- Driven pulley in a robot wrist: it turns the shaft that drives the tool flange.
- Belt 3GT, 9 mm wide, 88 teeth; the motor's pulley guides it sideways.
- Datum: end face of the 20 mm shaft, which has a 0.4 mm chamfer and four M3 threads on a 13 mm circle. "In" is toward the wrist.
- Belt centre 2.5 mm in.
- Fixed bearing housing: 66 mm across, up to 2.5 mm in; its 90 mm flange, up to 8.5 mm in.
- A 40 mm hub inside that housing turns separately and ends 1.6 mm in.
- Fixed cover 5 mm out.
- Torque about 3 N m at peak, reversing.
- Number needed: 1,500 a year.

The belt has to run round the bearing housing, so the pulley is a cup. A 72 mm recess, 6.5 mm deep, clears the 66 mm housing by 3 mm all round and 1.5 mm endwise. The toothed rim is 83.27 mm across and keeps 4.5 mm of metal between groove root and recess.

There is no length for a clamping hub. The web sits on the shaft's end instead: a 1 mm deep pilot centres it and four countersunk M3 screws hold it. The pilot's lead-in is only 0.1 mm, so that 0.5 mm of the pilot bears beside the shaft's 0.4 mm chamfer. A 0.4 mm lead-in would leave 0.2 mm, and tolerances can use that up. At 3 N m each screw sees 3 / (4 × 6.5 mm) = 115 N, little for an M3. The web is 3.5 mm thick over the shaft, enough for the countersinks, and its outer face stays 1.5 mm from the cover.

The rim has no flanges, since the other pulley guides the belt. So the grooves can be milled straight through a turned blank of 6061-T6.

The model, in CadQuery:

```python
"""Flange pulley. The shaft's end face, the datum, lies at z = 75; +z points out, toward the cover."""

from math import cos, pi, radians, sin, sqrt

import cadquery as cq


def polar(r, angle):
    return r * cos(radians(angle)), r * sin(radians(angle))


LEAD_IN = 0.4
PLAY = 0.04
CLEAR = {3: 3.4, 4: 4.5, 5: 5.5, 6: 6.6, 8: 9, 16: 18}
B3804_BORE = 20
PITCH, LINE, GROOVE, DEPTH, TIP = 3, 0.38, 1.75, 1.17, 0.25
TEETH = 88
GROOVE_FLANK = 10  # a GT groove has a round root, flanks at this angle and rounded tips
PULLEY_Y = (62.8, 67.5, 77.5, 78.5)
SUNK_D = 6.9
PULLEY_D = round(TEETH * PITCH / pi - 2 * LINE, 2)


def groove_centres():
    """Of the root of a groove on +x, and of the rounded tip on its +y side."""
    rim = PULLEY_D / 2
    root, up = cq.Vector(rim - DEPTH + GROOVE / 2, 0), cq.Vector(*polar(1, GROOVE_FLANK))
    foot = root + cq.Vector(*polar(GROOVE / 2 + TIP, GROOVE_FLANK + 90))
    return root, foot + up * (sqrt((rim - TIP) ** 2 - foot.cross(up).z ** 2) - foot.dot(up))


def toothed_rim(start, end):
    """A rim that is milled all round, lands and grooves in one."""
    (root, tip), inward = groove_centres(), cq.Vector(*polar(1, GROOVE_FLANK - 90))
    outward = tip.normalized()
    half = [root - inward * (GROOVE / 2)]
    half += [tip + way.normalized() * TIP for way in (inward, inward + outward, outward)]
    other = [cq.Vector(p.x, -p.y) for p in half]
    bottom = root - cq.Vector(GROOVE / 2, 0)
    land = cq.Vector(*polar(PULLEY_D / 2, 180 / TEETH))

    def at(p, k):
        c, s = polar(1, k * 360 / TEETH)
        return p.x * c - p.y * s, p.x * s + p.y * c

    rim = cq.Workplane("XY", origin=(0, 0, start)).moveTo(*at(other[3], 0))
    for k in range(TEETH):
        rim = (
            rim.threePointArc(at(other[2], k), at(other[1], k))
            .lineTo(*at(other[0], k))
            .threePointArc(at(bottom, k), at(half[0], k))
            .lineTo(*at(half[1], k))
            .threePointArc(at(half[2], k), at(half[3], k))
            .threePointArc(at(land, k), at(other[3], (k + 1) % TEETH))
        )
    return rim.close().extrude(end - start)


WEB_FACE, INPUT_END = 74, 75

shoulder = (
    cq.Workplane("XY", origin=(0, 0, PULLEY_Y[2]))
    .circle(78 / 2)
    .extrude(PULLEY_Y[3] - PULLEY_Y[2])
    .faces(">Z")
    .edges()
    .chamfer(LEAD_IN)
)

# recess and shaft pilot
pilot_r = (B3804_BORE + PLAY / 2) / 2
pilot_lead_in = 0.1  # a short lead-in, as the shaft's chamfer takes 0.4 of the pilot too
recess = (
    cq.Workplane("XZ")
    .polyline([
        (0, PULLEY_Y[1]),
        (72 / 2, PULLEY_Y[1]),
        (72 / 2, WEB_FACE),
        (pilot_r + pilot_lead_in, WEB_FACE),
        (pilot_r, WEB_FACE + pilot_lead_in),
        (pilot_r, INPUT_END),
        (0, INPUT_END),
    ])
    .close()
    .revolve(360, (0, 0, 0), (0, 1, 0))
)

pulley = (
    toothed_rim(*PULLEY_Y[1:3])
    .union(shoulder)
    .cut(recess)
    .faces(">Z")
    .workplane(origin=(0, 0, PULLEY_Y[3]))
    .polarArray(13 / 2, 0, 360, 4)
    .cskHole(CLEAR[3], SUNK_D, 90)
)

result = pulley
```
